Fume from hot phosphoric acid leaves a cabinet through its roof and has to be led into a duct. This part is the transition. Heights are from the roof's top face, on the exhaust's axis.

- Below, it is welded all round to a polypropylene ring 214.1 mm in diameter, from 1.2 to 16.2 mm high, and hides it down to the roof. The ring lies on a rubber gasket, 1.5 mm thick and squeezed to 1.2.
- Above, it is welded to a polypropylene tube, 86 outside and 80 inside, whose lower end is at 71 mm.
- Inside, it must clear a drip cap 137 mm across that reaches 33 mm at its edge and 48 mm in the middle.
- Acid condensate runs back down the duct. It must flow outward along the inside to a gutter in the ring's top, 119 mm across inside and 180 outside, not drip.
- It carries the end of a light hose, and it is seen from the front.
- 60 a year.

Ring and tube are PP, so I use PP too: it resists the acid condensate, and all three can be joined by hot-gas welding. At 60 a year a vacuum-forming tool is affordable, and it gives a seamless cone. The tool runs on past both trim lines, so both edges are cut in sound material.

The rim leans in by 3° to leave the tool: 221 mm across at the foot, 219 at the shoulder. With a 2.5 mm wall the ring is almost tight at its upper edge, which centres it, and has about 0.9 mm all round at the foot.

From the shoulder the wall rises at 38° to the tube. Condensate runs down that slope to the rim, 17 mm outside the gutter, and has to cross the ring's level top to get in; a little of it stays there, and seeps down the gap round the ring to the weld, which can only be laid from below, at the foot, and must be tight. The drip cap's edge keeps about 15 mm of height under the slope. Cut level at the top, the sloping wall offers a ring 4 mm wide, enough to land the tube's 3 mm wall on. But the fourth millimetre would stand inside the tube's bore as a ledge, where condensate from the duct gathers and drips. So the top opening is bored out from 77.9 to 80 mm, flush with the tube, and its lower edge is rounded to 1 mm. A mandrel through both keeps them in line for the weld. Drops that still let go there land on the drip cap, and run off it into the gutter.

The model, in build123d:

```python
"""Exhaust cone. z is the height over the bench; the roof's top face lies at ROOF_Z."""

import math
from build123d import *

ROOF_Z = 602
CONE_D = 220
RIM_TOP = 621
CONE_TOP = 673
NECK_D = 86
NECK_WALL = 3
MOUTH_R = 1  # leads condensate from the tube round to the slope
CONE_WALL = 2.5
CONE_DRAFT = 3  # the rim leans in to leave its forming tool


def spun(corners, mode=Mode.ADD):
    """A section (radius, z) revolved about z."""
    with BuildSketch(Plane.XZ) as section:
        Polygon(*corners, align=None)
    revolve(section.sketch, Axis.Z, mode=mode)


def cone_outline():
    """The exhaust cone's outer face, as (radius, z); its rim meets the roof before the gasket is squeezed 30%."""
    lean = (RIM_TOP - ROOF_Z) * math.tan(math.radians(CONE_DRAFT))
    return [(CONE_D / 2 + lean / 2, ROOF_Z + 0.1), (CONE_D / 2 - lean / 2, RIM_TOP), (NECK_D / 2, CONE_TOP)]


def cone_inside():
    (r0, z0), (r1, z1), (r2, z2) = cone_outline()
    slope = math.atan2(z2 - z1, r1 - r2)
    return [(r0 - CONE_WALL, z0), (r1 - CONE_WALL, z1 - CONE_WALL * math.tan(math.pi / 4 - slope / 2)), (r2 - CONE_WALL / math.sin(slope), z2)]


with BuildPart() as cone:
    spun(cone_outline() + cone_inside()[::-1])
    with Locations((0, 0, CONE_TOP)):
        Cylinder(NECK_D / 2 - NECK_WALL, 2 * CONE_WALL, mode=Mode.SUBTRACT)  # flush with the tube's bore
    fillet(cone.edges().filter_by(GeomType.CIRCLE).group_by(Axis.Z)[-2], MOUTH_R)

result = cone.part
```
